A robot's forearm rolls 150 degrees each way, and the four leads inside it twist. Something at the wrist end must hold them, so that the twist never reaches the motors' plugs.

- Seat: a round bore of 86 mm, 9 mm deep to a shoulder of 82 mm bore. After assembly a ring of 83 mm bore stands 1 mm off its open side.
- Leads: two power leads of 7 mm and two encoder leads of 5.5 mm. They arrive in a bundle on the axis with their plugs already fitted.
- Beyond the seat they run on toward these places (y sideways, z up, from the axis): power (-35, -45) and (30, -41), encoder (1, 45) and (26, 38).
- Some grease and warmth. It must come out by hand for service.
- 300 a year.

Leads with plugs on can't be threaded through a closed hole, so the part must open. I cut a disc from 8 mm nitrile sheet, which stands grease, with a hole for each lead and a 0.5 mm slit from each hole to the rim. A lead is pressed in sideways through its slit.

The disc is 88 mm across and goes into the 86 mm bore. That squeeze holds it there by friction, shuts the slits and closes the holes on the leads. The holes are cut only 0.1 mm over each lead, so a small squeeze is enough. The shoulder and the ring keep the disc from walking out.

The holes are spread as the leads go on: the power leads at (-18, -20) and (22, -18), the encoder leads at (-8, 26) and (22, 18). Each then heads for its own place beyond the disc. The grip against twist is to be tested.

CAD program (FreeCAD, mm):

```python
"""Lead grommet. Grips the four leads at the wrist end of the forearm, so that its roll twists no plug.

The program's x and y are the brief's y and z; its z runs from the seat's open side to the shoulder.
"""

import math
import FreeCAD as App
import Part
from FreeCAD import Vector

POWER_LEAD, ENCODER_LEAD = {1: 13, 2: 13, 3: 11.5, 4: 7, 5: 7, 6: 7}, 5.5
SLIT = 0.5
GROMMET = (88, 8)
GROMMET_LEADS = {(5, 0): (-18, -20), (5, 1): (-8, 26), (6, 0): (22, -18), (6, 1): (22, 18)}  # y, z


def bearing_of(x, y):
    return math.degrees(math.atan2(y, x))


def lead_size(axis, k):
    return ENCODER_LEAD if k else POWER_LEAD[axis]


size = GROMMET
leads = GROMMET_LEADS

disc = Part.makeCylinder(size[0] / 2, size[1])
for lead, point in leads.items():
    placement = App.Placement(Vector(*point, 0), App.Rotation(Vector(0, 0, 1), bearing_of(*point)))
    hole = Part.makeCylinder(lead_size(*lead) / 2 + 0.05, size[1])
    slit = Part.makeBox(size[0], SLIT, size[1], Vector(0, -SLIT / 2, 0))
    for tool in (hole, slit):
        disc = disc.cut(tool.transformed(placement.toMatrix()))

result = disc.removeSplitter()
Part.show(result)
```
